First bone of a powered prosthetic finger, with the motor inside. 360 a year. Datum: knuckle pivot, Z along the finger, Y to its back, in mm.
- Bolts to the drive bracket's face at z 5, 16 wide, y 1 to 21.5, with M2 threads at (±4, 3.6).
- Houses a Ø10 gearmotor on y 13.5, reaching z 31.8, and its two leads along the back.
- Carries the fingertip on a Ø3 pin at y 12.5, z 44. The tip's fork is 11 wide inside and bends 104° to the palm.
- Two 1 mm cords run along the palm side to a 4 wide lever on that pin.
- Ø1.5 cross pins at z 37: y 10.3 holds a cord guide, y 16.1 a return spring.
- A handle presses its palm side with 314 N at z 22.
- Closed, the finger stops with this bone's edge at y 1, z 5 on the flat of the drive's 4 wide worm wheel.
- It lies under a glove, beside a neighbour at 19 pitch.

A tube round the motor makes a stiff, light bone, and it protects the motor as well. I mill it from 7075-T6 and coat it black.

The tube is 14 mm across at its root, which leaves almost 2 mm beside the 10.1 mm bore. A channel above the bore takes the leads. Below it a slim keel holds the cords in a 4 mm bore with a flared mouth. Keel and tube share one smooth outline, so the glove has no edge to catch on between them.

The foot is a flange 2.5 mm thick. A handle's force bends the bone backward and opens the joint on the palm side, which is where the two screws sit. 314 N × 17 mm is 5.3 N m; over the 17.9 mm from the screws to the flange's back edge that is 300 N, or 150 N a screw.

The head is 10.6 mm wide, for 0.2 mm a side in the fork, and rounded about the hinge. A 4.2 mm clevis takes the lever. The hinge hole is 2.99 mm, a light press on the pin.

CAD program (FreeCAD, mm):

```python
"""Long phalanx."""

import math
import FreeCAD as App
import Part
from FreeCAD import Vector

SLIP = 0.1
GROUND_PRESS = 0.01
MOTOR_D = 10
MOTOR_Y = 13.5
MOTOR_Z = -3.2
MOTOR_LENGTH = {"long": 35, "short": 30}
SPINDLE_D = 3
DIGIT_WIDTH = 16
SEAM_Z = 5
FLANGE_PALM = 1
FLANGE_ROUND = 2.6
CLAMP_X = 4
CLAMP_Y = 3.6
PHALANX_LENGTH = {"long": 44, "medium": 42, "short": 37}
FLANGE, TUBE_R, NECK_R, HEAD_WIDTH, HEAD_R, HINGE_Y = 2.5, 7, 6.3, 10.6, 6.2, 12.5
LOBE_DEPTH, LOBE_GAP_R, STOP_LIP = 1.2, 5.8, 1.2  # between the flange's two lobes
DISH_DEPTH, DISH_BALL, DISH_PATH, DISH_AT, DISH_SWEEP = 1.4, 12.7, 20, 45, 70  # round the spring's slot
KEEL_Y, KEEL_R, KEEL_BORE, KEEL_MOUTH, CHANNEL_D, LEAD_CHANNEL_Y, FLAT_LENGTH = 7.5, 3.1, 4, 5, 4.2, 17.2, 6.5
CLEVIS, CLEVIS_LENGTH, CLEVIS_ROOF, CLEVIS_OPEN = 4.2, 9, 5.1, 4
ROLL_PIN_D = 1.5
GUIDE_PIN_AT = (-2.2, -7)
LEVER_HUB = 2.3
SPRING_D, SPRING_START = 2.6, -7
SPRING_R = LEVER_HUB + SPRING_D / 2


def brick(x, y, z):
    return Part.makeBox(x[1] - x[0], y[1] - y[0], z[1] - z[0], Vector(x[0], y[0], z[0]))


def both(half):
    return -half, half


def rod(at, way, d, length):
    return Part.makeCylinder(d / 2, length, Vector(*at), Vector(*way))


def teardrop(z, top, top_r, bottom, bottom_r):
    """Two arcs on the Y axis and their tangents."""
    high, low = top - top_r, bottom + bottom_r
    s = (top_r - bottom_r) / (high - low)
    c = math.sqrt(1 - s * s)
    a, b = Vector(top_r * c, high - top_r * s, z), Vector(bottom_r * c, low - bottom_r * s, z)
    a2, b2 = Vector(-a.x, a.y, z), Vector(-b.x, b.y, z)
    return Part.Wire([
        Part.Arc(a, Vector(0, top, z), a2).toShape(),
        Part.LineSegment(a2, b2).toShape(),
        Part.Arc(b2, Vector(0, bottom, z), b).toShape(),
        Part.LineSegment(b, a).toShape(),
    ])


def arch(width, centre, bottom, z):
    """A half circle about (0, centre) on straight sides."""
    half = width / 2
    right, left = Vector(half, centre, z), Vector(-half, centre, z)
    arc = Part.Arc(right, Vector(0, centre + half, z), left).toShape()
    sides = Part.makePolygon([left, Vector(-half, bottom, z), Vector(half, bottom, z), right])
    return Part.Face(Part.Wire([arc] + sides.Edges))


def motor_of(size):
    return "short" if size == "short" else "long"


def phalanx_rows(size):
    """Height, back and its radius, keel and its radius: at the flange, at the end of the motor's bore, and at the head."""
    length, top, keel = PHALANX_LENGTH[size], MOTOR_Y + TUBE_R, KEEL_Y - KEEL_R
    head = HINGE_Y + HEAD_R, HEAD_WIDTH / 2, HINGE_Y - HEAD_R, HEAD_WIDTH / 2 - 0.8
    return [(SEAM_Z + FLANGE, top, TUBE_R, keel, KEEL_R), (MOTOR_Z + MOTOR_LENGTH[motor_of(size)] + 1.5, top - 0.2, NECK_R, keel, KEEL_R), (length - 2, *head), (length + HEAD_R + 1, *head)]


DISH_CENTRE = HEAD_R + DISH_BALL / 2 - DISH_DEPTH - DISH_PATH  # from the hinge, along DISH_AT
size = "long"

length, rows = PHALANX_LENGTH[size], phalanx_rows(size)
bore_end = rows[1][0]
part = Part.makeLoft([teardrop(*row) for row in rows], True, True)

head_end = brick(both(DIGIT_WIDTH), (0, 2 * MOTOR_Y), (length, length + 2 * HEAD_R))
head_end = head_end.cut(rod((-DIGIT_WIDTH - 1, HINGE_Y, length), (1, 0, 0), 2 * (HEAD_R + 0.05), 2 * DIGIT_WIDTH + 2))
part = part.cut(head_end)

# flats that the fingertip's fork turns on
for x in ((-DIGIT_WIDTH / 2, -HEAD_WIDTH / 2), (HEAD_WIDTH / 2, DIGIT_WIDTH / 2)):
    part = part.cut(brick(x, both(2 * MOTOR_Y), (length - FLAT_LENGTH, length + HEAD_R + 1)))

flange = arch(DIGIT_WIDTH, MOTOR_Y, FLANGE_PALM, SEAM_Z).extrude(Vector(0, 0, FLANGE))
corners = [
    e for e in flange.Edges
    if abs(e.CenterOfMass.y - FLANGE_PALM) < 0.01 and abs(e.CenterOfMass.z - SEAM_Z - FLANGE / 2) < 0.01
]
flange = flange.makeFillet(FLANGE_ROUND, corners)
part = part.fuse(flange).removeSplitter()
part = part.cut(rod((0, FLANGE_PALM + LOBE_DEPTH - LOBE_GAP_R, SEAM_Z + STOP_LIP), (0, 0, 1), 2 * LOBE_GAP_R, FLANGE))

X = Vector(1, 0, 0)
dish = App.Placement(Vector(0, HINGE_Y, length), App.Rotation(X, DISH_AT)) * App.Placement(Vector(0, DISH_CENTRE, 0), App.Rotation(X, -DISH_SWEEP / 2))
ball = Part.makeCircle(DISH_BALL / 2, dish.multVec(Vector(0, DISH_PATH, 0)), dish.Rotation.multVec(Vector(0, 0, 1)))
part = part.cut(Part.Face(Part.Wire([ball])).revolve(dish.Base, X, DISH_SWEEP))

clevis = arch(CLEVIS, HINGE_Y + CLEVIS_ROOF - CLEVIS / 2, 0, length - CLEVIS_LENGTH)
part = part.cut(clevis.extrude(Vector(0, 0, CLEVIS_LENGTH + 2 * HEAD_R)))
part = part.cut(brick(both(CLEVIS / 2), (0, 2 * MOTOR_Y), (length - CLEVIS_OPEN, length + 2 * HEAD_R)))
part = part.removeSplitter()
part = part.cut(rod((0, MOTOR_Y, SEAM_Z), (0, 0, 1), MOTOR_D + SLIP, bore_end - SEAM_Z))
part = part.cut(Part.makeCone(KEEL_MOUTH / 2, 0, KEEL_MOUTH / 2, Vector(0, KEEL_Y, SEAM_Z)))
part = part.cut(rod((0, KEEL_Y, SEAM_Z), (0, 0, 1), KEEL_BORE, length - CLEVIS_LENGTH - SEAM_Z))
part = part.cut(rod((0, LEAD_CHANNEL_Y, SEAM_Z), (0, 0, 1), CHANNEL_D, bore_end - SEAM_Z))
for x in both(CLAMP_X):
    part = part.cut(rod((x, CLAMP_Y, SEAM_Z), (0, 0, 1), 2.2, FLANGE))
for (y, z), d in (((0, 0), SPINDLE_D - GROUND_PRESS), (GUIDE_PIN_AT, ROLL_PIN_D), ((SPRING_R, SPRING_START), ROLL_PIN_D)):
    part = part.cut(rod((-TUBE_R, HINGE_Y + y, length + z), (1, 0, 0), d, 2 * TUBE_R))

result = part.removeSplitter()
Part.show(result)
```
